Refrigerant must boil against the inside of a stainless dome and take about 80 W from the drink outside it. The dome's open flange faces down and is the datum; the axis is its centre.

The bore is 98.4 mm from 36 mm up to the flat top at 104 mm. Below 30 mm it widens to 103.4 mm. The coil goes in from below and is soldered to the wall.

Two pipes meet it under the dome, with upward mouths 50 mm below the flange: one 16 mm left of the axis, the inlet, and one 26 mm right, the outlet. They have 6.44 mm bores and need 7 mm of overlap for brazing. On every second coil the inlet takes a 4.76 mm bush in its own bore instead. A foam plug fills the dome's mouth up to 13 mm, and only the two tails may cross it. Total: 6,000 a year.

Standard 6.35 mm copper tube with a 0.75 mm wall fits both joints: outside in the 6.44 mm pipes, and with a 4.85 mm bore for the bush. It solders well and carries heat easily.

Nine turns on a 46 mm radius make a coil 98.35 mm across, for the 98.4 mm bore. A wound coil and a drawn dome both scatter by more than that 0.05 mm, so the coil must be twisted about 20° tighter as it goes in. That takes some 0.5 mm off its diameter, and it springs back against the wall. The pitch of 7.5 mm leaves about 1 mm between turns for solder. That puts some 2.6 m of tube in the dome. Nearly eight turns lie on the wall; the lowest stands up to 2.5 mm off it, in the wider neck.

The inlet runs up through the middle to the top turn, and the outlet leaves from the bottom one. Both tails hang straight down to 57 mm below the flange, which gives the 7 mm overlap. The bends where they turn in have a 16 mm radius, 2.5 diameters, so the tube doesn't flatten.

CAD program (CadQuery, mm):

```python
"""Coil. Both ends turn in to the middle and hang down side by side.

The origin is on the dome's axis, 26 mm above its flange, and +Y points to the brief's left.
COIL_Z and TAIL_Z are heights above the table, where the flange is at 287.
"""

import cadquery as cq

COIL_D, COPPER_WALL, COIL_R, COIL_PITCH, COIL_TURNS, COIL_Z = 6.35, 0.75, 46, 7.5, 9, 313
LEAD_R, LEAD_OUT, TAIL_Z = 16, 10, 230
OUTLET_X = LEAD_R + LEAD_OUT


def line(start, end):
    return cq.Edge.makeLine(cq.Vector(*start), cq.Vector(*end))


def arc(start, tangent, end):
    return cq.Edge.makeTangentArc(cq.Vector(*start), cq.Vector(*tangent), cq.Vector(*end))


rise, low = COIL_PITCH * COIL_TURNS, TAIL_Z - COIL_Z
path = cq.Wire.assembleEdges(
    [
        # lower lead, up from the tail and out to the coil
        line((0, -OUTLET_X, low), (0, -OUTLET_X, -LEAD_R)),
        arc((0, -OUTLET_X, -LEAD_R), (0, 0, 1), (LEAD_R, -OUTLET_X, 0)),
        line((LEAD_R, -OUTLET_X, 0), (COIL_R - LEAD_R, -OUTLET_X, 0)),
        arc((COIL_R - LEAD_R, -OUTLET_X, 0), (1, 0, 0), (COIL_R, LEAD_R - OUTLET_X, 0)),
        line((COIL_R, LEAD_R - OUTLET_X, 0), (COIL_R, 0, 0)),
        # coil
        *cq.Wire.makeHelix(COIL_PITCH, rise, COIL_R).Edges(),
        # upper lead, in to the middle and down
        arc((COIL_R, 0, rise), (0, 1, 0), (COIL_R - LEAD_R, LEAD_R, rise)),
        line((COIL_R - LEAD_R, LEAD_R, rise), (LEAD_R, LEAD_R, rise)),
        arc((LEAD_R, LEAD_R, rise), (-1, 0, 0), (0, LEAD_R, rise - LEAD_R)),
        line((0, LEAD_R, rise - LEAD_R), (0, LEAD_R, low)),
    ]
)

result = (
    cq.Workplane("XY", origin=(0, -OUTLET_X, low))
    .circle(COIL_D / 2)
    .circle(COIL_D / 2 - COPPER_WALL)
    .sweep(path, transition="transformed")
)
```
